- Closes the left side of the space behind a plate shear, from the machine to a light curtain's post. Whoever resets the curtain must see through it.
- Datum: the floor, and the rear edge and mid-plane of the 60 mm thick housing.
- The housing's edge is upright to 1130 mm, slopes back 150 mm by 1500 mm, then is upright. It has M8 threads on the mid-plane at 450 and 1080 mm.
- A frame of 40 mm square steel tube is centred on the mid-plane: level arms at 190 and 1590 mm, and a post 1000 mm back. The fence lies on its outer side.
- Cable ties go round the lower arm 150, 450 and 750 mm back, and must stay within reach. The curtain's cable, 5 mm thick, comes from the housing's outer side and crosses to the top of this arm before the first tie.
- The nearest moving part is 210 mm inside the fence. ISO 13857 asks for 120 mm behind slots 20 mm wide.
- Indoors. 60 a year.

People must be kept out but must see in, so the sheet is slotted. The 85 upright slots are 20 × 220 mm. At that width the standard wants 120 mm to the nearest moving part, and there are 210.

It is 2 mm DC01 sheet, cut by laser with one bend, and welded to the outer sides of the tubes. The front edge follows the housing's outline 15 mm behind it, a gap narrower than the slots. At the straight part a 36 mm flange turns in against the housing's edge, with two 10 mm holes for M8 screws. The flange stops at 1120 mm, just below the point where the edge starts to slope.

The lower edge lies at the arm's mid-height. At the three ties it is cut away up to 230 mm, 20 mm above the arm, so a tie can be passed round the tube after welding. The first cut runs on to the front edge, so the 5 mm cable can cross under the sheet's corner to the top of the arm.

The part in FreeCAD (millimetres):

```python
"""Left fence. Lies on the outside of the barrier's tubes; its flange is screwed to the housing's edge. The curtain's cable and its ties pass under it.

z = 0 is the floor and x = 0 the housing's mid-plane; the housing's rear edge is at y = 800.
"""

import FreeCAD as App
import Part
from FreeCAD import Vector

REAR = Vector(0, 1, 0)
HOUSING_REAR = 800
OVERHANG_Y, OVERHANG_Z = 950, (1150, 1500)  # the housing's edge slopes back to this y between these heights
BARRIER_Y = 1800
BARRIER_TUBE = 40
BARRIER_ROOTS = ((HOUSING_REAR, 190), (OVERHANG_Y, 1590))
FENCE_T, FENCE_GAP, FENCE_FLANGE, FENCE_SCREW_Z = 2, 15, (36, (255, 1120)), (450, 1080)  # a fence closes each side, from housing to post
FENCE_SLOT, FENCE_GRID, ARM_TIE_Y = (220, 20), (45, 250, 17, 5), (950, 1250, 1550)  # its slots' pitches and counts; cable ties round the lower arm


def middle(ends):
    return (ends[0] + ends[1]) / 2


(_, low), (_, high), (width, (bottom, top)) = *BARRIER_ROOTS, FENCE_FLANGE
face, root, lifted = BARRIER_TUBE / 2, HOUSING_REAR + FENCE_GAP, low + BARRIER_TUBE / 2 + FENCE_SLOT[1]
inner, outer = -face, -face - FENCE_T

# sheet, with notches over the cable ties
notches = [spot for y in ARM_TIE_Y for spot in ((y - 50, low), (y - 50, lifted), (y + 50, lifted), (y + 50, low))]
points = [(root, lifted), *notches[2:], (BARRIER_Y, low),
          (BARRIER_Y, high), (OVERHANG_Y + FENCE_GAP, high), (OVERHANG_Y + FENCE_GAP, OVERHANG_Z[1]), (root, OVERHANG_Z[0])]
outline = Part.makePolygon([Vector(outer, y, z) for y, z in points + points[:1]])
sheet = Part.Face(outline).extrude(Vector(FENCE_T, 0, 0))

# upright slots
r = FENCE_SLOT[1] / 2
h = FENCE_SLOT[0] / 2 - r
a, b = Vector(outer, -r, -h), Vector(outer, -r, h)
c, d = Vector(outer, r, h), Vector(outer, r, -h)
slot_wire = Part.Wire([
    Part.LineSegment(a, b).toShape(),
    Part.Arc(b, Vector(outer, 0, h + r), c).toShape(),
    Part.LineSegment(c, d).toShape(),
    Part.Arc(d, Vector(outer, 0, -h - r), a).toShape(),
])
slot = Part.Face(slot_wire).extrude(Vector(FENCE_T, 0, 0))
pitch_y, pitch_z, count_y, count_z = FENCE_GRID
mid_y, mid_z = middle((OVERHANG_Y, BARRIER_Y)), middle((low, high))
slots = [slot.translated(Vector(0, mid_y + (i - (count_y - 1) / 2) * pitch_y, mid_z + (j - (count_z - 1) / 2) * pitch_z))
         for i in range(count_y) for j in range(count_z)]
sheet = sheet.cut(slots)

# flange, bent round to the housing's edge
end = outer + width
bend = Vector(inner + FENCE_T, HOUSING_REAR + 2 * FENCE_T, bottom)
diagonal = Vector(-1, -1, 0).normalize()
p1, p2 = Vector(outer, root, bottom), Vector(outer, bend.y, bottom)
p3, p4 = Vector(bend.x, HOUSING_REAR, bottom), Vector(end, HOUSING_REAR, bottom)
p5, p6 = Vector(end, HOUSING_REAR + FENCE_T, bottom), Vector(bend.x, HOUSING_REAR + FENCE_T, bottom)
p7, p8 = Vector(inner, bend.y, bottom), Vector(inner, root, bottom)
section = Part.Wire([
    Part.LineSegment(p1, p2).toShape(),
    Part.Arc(p2, bend + diagonal * (2 * FENCE_T), p3).toShape(),
    Part.LineSegment(p3, p4).toShape(),
    Part.LineSegment(p4, p5).toShape(),
    Part.LineSegment(p5, p6).toShape(),
    Part.Arc(p6, bend + diagonal * FENCE_T, p7).toShape(),
    Part.LineSegment(p7, p8).toShape(),
    Part.LineSegment(p8, p1).toShape(),
])
flange = Part.Face(section).extrude(Vector(0, 0, top - bottom))

fence = sheet.fuse(flange).removeSplitter()
holes = [Part.makeCylinder(10 / 2, FENCE_T, Vector(0, HOUSING_REAR, z), REAR) for z in FENCE_SCREW_Z]
fence = fence.cut(holes)

result = fence
Part.show(result)
```
